- This piece joins a drone's antenna to the top of its mast and fixes the compass heading.
- Datum: the mast's axis; x and y lie in the antenna's flat underside.
- Antenna: 63 mm across, 45 g, with two M3 blind threads 5.5 mm deep at (9, 0) and (−13, 0). M3 x 6 button screws, heads 5.7 mm wide, enter from below.
- Mast: a 6 mm rod from below. A 3.1 mm hole in its +y side, 3.5 mm below its top, takes a spring pin 3 mm thick and 4 mm long.
- Stay within the antenna's outline.
- A hand may knock the antenna sideways with 100 N.
- Rain and pesticide mist. The piece itself must not be magnetic, because the compass is close.
- Yearly need: 500.

Everything but the screws and the pin lies round one axis, so I turn the piece from aluminium bar, which doesn't disturb the compass, and drill three holes afterwards.

A 34 mm disc carries the antenna. The far screw is 13 mm out and its head has a radius of 2.85 mm, which leaves 1.15 mm to the rim. The near head has the same 1.15 mm to the boss. With a disc 2 mm thick, the 6 mm screws enter the antenna by 4 mm and can't reach the bottom of its threads. Their unequal distances let the antenna go on only one way round.

The boss is 10 mm wide and 7 mm deep, with a 6.1 mm bore for bonding the rod. The bore stops at the disc, so the mast's end has a definite seat. The 4 mm pin lies flush in the boss and reaches 2 mm into the rod. It therefore fixes the heading even if the bond lets go. Anodising keeps off the spray.

The model, in CadQuery:

```python
"""Antenna seat. z = 0 is the disc's underside, where the mast ends, 2 mm below the antenna's underside; z points up."""

import cadquery as cq

LEAD_IN = 0.5
BOND = 0.1
RUN = 0.2  # play of the antenna's screws in their holes, on the diameter
DOWEL_D = 3
MAST_D = 6
SEAT_D = 34
SEAT_T = 2
SEAT_BOSS = 10
SEAT_DEPTH = 7
SEAT_SCREWS = [(9, 0), (-13, 0)]

bore = MAST_D + BOND
dowel = cq.Workplane("XZ", origin=(0, 0, -SEAT_DEPTH / 2)).circle(DOWEL_D / 2).extrude(-SEAT_BOSS)

seat = (
    cq.Workplane("XY")
    .circle(SEAT_D / 2)
    .extrude(SEAT_T)
    .faces("<Z")
    .workplane(origin=(0, 0, 0))
    .circle(SEAT_BOSS / 2)
    .circle(bore / 2)
    .extrude(SEAT_DEPTH)
    .faces("<Z")
    .edges()
    .chamfer(LEAD_IN)
    .cut(dowel)
    .faces(">Z")
    .workplane(origin=(0, 0, SEAT_T))
    .pushPoints(SEAT_SCREWS)
    .hole(3 + RUN)
)

result = seat
```
